- The driving gear in the middle of a planetary gearbox's output stage.
- It meshes with three planets: 14 teeth, module 0.7, 20°, profile shift 0.3, 9 mm wide, 11.2 mm from the axis.
- The fixed ring around them has 46 teeth. The stage must reduce by about 3.7.
- It is driven by a carrier disc behind it, 5 mm thick, with a 10 mm bore. Nothing may stand out of the disc's rear face.
- Room for the teeth: 9.8 mm between the output carrier and the front of the disc. A fixed washer there has a 14.5 mm hole.
- Torque up to 4.9 Nm, 810 rpm, both ways, in grease.
- One per gearbox, 1,000 gearboxes a year.

A reduction of 3.7 with a 46-tooth ring asks for 17 teeth: 1 + 46/17 = 3.71. A profile shift of 0.25 closes the mesh at 11.2 mm. The tips then reach 13.65 mm, which passes the washer's 14.5 mm hole.

The teeth are 9.6 mm long, so they cover all but the edge of the planets and leave 0.2 mm to the output carrier.

Each planet takes about 265 N from the sun. The flanks also see three meshes a turn against each planet flank's one, so the piece is hobbed in 16MnCr5 and case-hardened.

The drive end is a stub of 10.04 mm, ground after hardening and pressed into the disc's 10 mm bore. It is smaller than the tooth roots at 10.5 mm, so the hob runs out freely above it, and the tooth ends form the shoulder for the press. At 4.8 mm it stays 0.2 mm below the disc's rear face.

CAD program (build123d, mm):

```python
"""Second sun."""

import math
from build123d import *

EDGE, LEAD_IN = 0.3, 0.5  # chamfers of free edges and of seats
MODULE = 0.7
SUN_TEETH = 17
SUN_SHIFT = 0.25
BACKLASH = 0.03
PRESSURE_ANGLE = 20
PLANET_W = 9
FLOAT = 0.1
CARRIER_T = 5
THRUST_T = 0.5
STAGE_PITCH = CARRIER_T + PLANET_W + THRUST_T + 3 * FLOAT
STUB_D, STUB_GRIP = 10, 0.04  # ground stub of the second sun
SECOND_SUN_W = STAGE_PITCH - CARRIER_T - 2 * FLOAT


def tip_diameter(module, teeth, shift):
    return module * (teeth + 2 + 2 * shift)


SUN_D = tip_diameter(MODULE, SUN_TEETH, SUN_SHIFT)
SECOND_SUN = ([(SUN_D, -SECOND_SUN_W, EDGE), (SUN_D, 0, EDGE), (STUB_D + STUB_GRIP, 0), (STUB_D + STUB_GRIP, CARRIER_T - 2 * FLOAT, LEAD_IN)], [])


def polar(radius, angle):
    return radius * math.cos(math.radians(angle)), radius * math.sin(math.radians(angle))


def contour(outside, inside):
    """The closed half section of a turned piece, as (radius, z), with its chamfers."""
    corners = outside + (inside[::-1] or [(0, outside[-1][1])])
    if not inside or inside[0][0] == 0:
        corners.append((0, outside[0][1]))
    spots, points = [Vector(c[0] / 2, c[1]) for c in corners], []
    for k, (corner, spot) in enumerate(zip(corners, spots)):
        beside = (spots[k - 1], spots[(k + 1) % len(spots)])
        points += [spot + (other - spot).normalized() * corner[2] for other in beside] if len(corner) == 3 else [spot]
    return [(p.X, p.Y) for p in points]


def section(outside, inside):
    with BuildSketch(Plane.XZ) as half:
        with BuildLine():
            Polyline(*contour(outside, inside), close=True)
        make_face()
    return half.sketch


def flank(module, teeth, shift, backlash, low, high):
    """An involute flank from radius low to high, as (radius, degrees off the tooth's middle)."""
    alpha = math.radians(PRESSURE_ANGLE)
    base = module * teeth / 2 * math.cos(alpha)
    involute = lambda angle: math.tan(angle) - angle
    half = (math.pi / 2 + 2 * shift * math.tan(alpha) - backlash / module) / teeth + involute(alpha)
    start = max(low, base)
    radii = [start + (high - start) * (k / 5) ** 1.5 for k in range(6)]
    return [(r, math.degrees(half - involute(math.acos(base / r)))) for r in radii]


def gear_sketch(module, teeth, shift, backlash, root_d=None, tip_d=None):
    """A spur gear with a tooth on +x."""
    root = (root_d or module * (teeth - 2.5 + 2 * shift)) / 2
    tip = (tip_d or tip_diameter(module, teeth, shift) + 0.02) / 2
    side, pitch = flank(module, teeth, shift, backlash, root, tip), 360 / teeth
    foot = side[0][1]
    with BuildSketch() as wheel:
        with BuildLine():
            for middle in (k * pitch for k in range(teeth)):
                rising, falling = ([polar(r, middle + way * a) for r, a in side] for way in (-1, 1))
                Spline(rising)
                ThreePointArc(rising[-1], polar(tip, middle), falling[-1])
                Spline(falling)
                if side[0][0] > root:  # the root is rounded from the base circle down
                    ease = foot + (pitch / 2 - foot) * 0.22
                    low = root + (side[0][0] - root) * 0.25
                    Spline(falling[0], polar(low, middle + ease), polar(root, middle + pitch / 2), polar(low, middle + pitch - ease), polar(side[0][0], middle + pitch - foot))
                else:
                    ThreePointArc(falling[0], polar(root, middle + pitch / 2), polar(root, middle + pitch - foot))
        make_face()
    return wheel.sketch


def tooth_gaps(module, teeth, shift, backlash):
    """What the hob takes out of a blank."""
    with BuildSketch() as gaps:
        Circle(tip_diameter(module, teeth, shift) / 2 + module)
        add(gear_sketch(module, teeth, shift, backlash), mode=Mode.SUBTRACT)
    return gaps.sketch


with BuildPart() as sun:
    revolve(section(*SECOND_SUN), Axis.Z)
    extrude(tooth_gaps(MODULE, SUN_TEETH, SUN_SHIFT, BACKLASH), -SECOND_SUN_W, mode=Mode.SUBTRACT)

result = sun.part
```
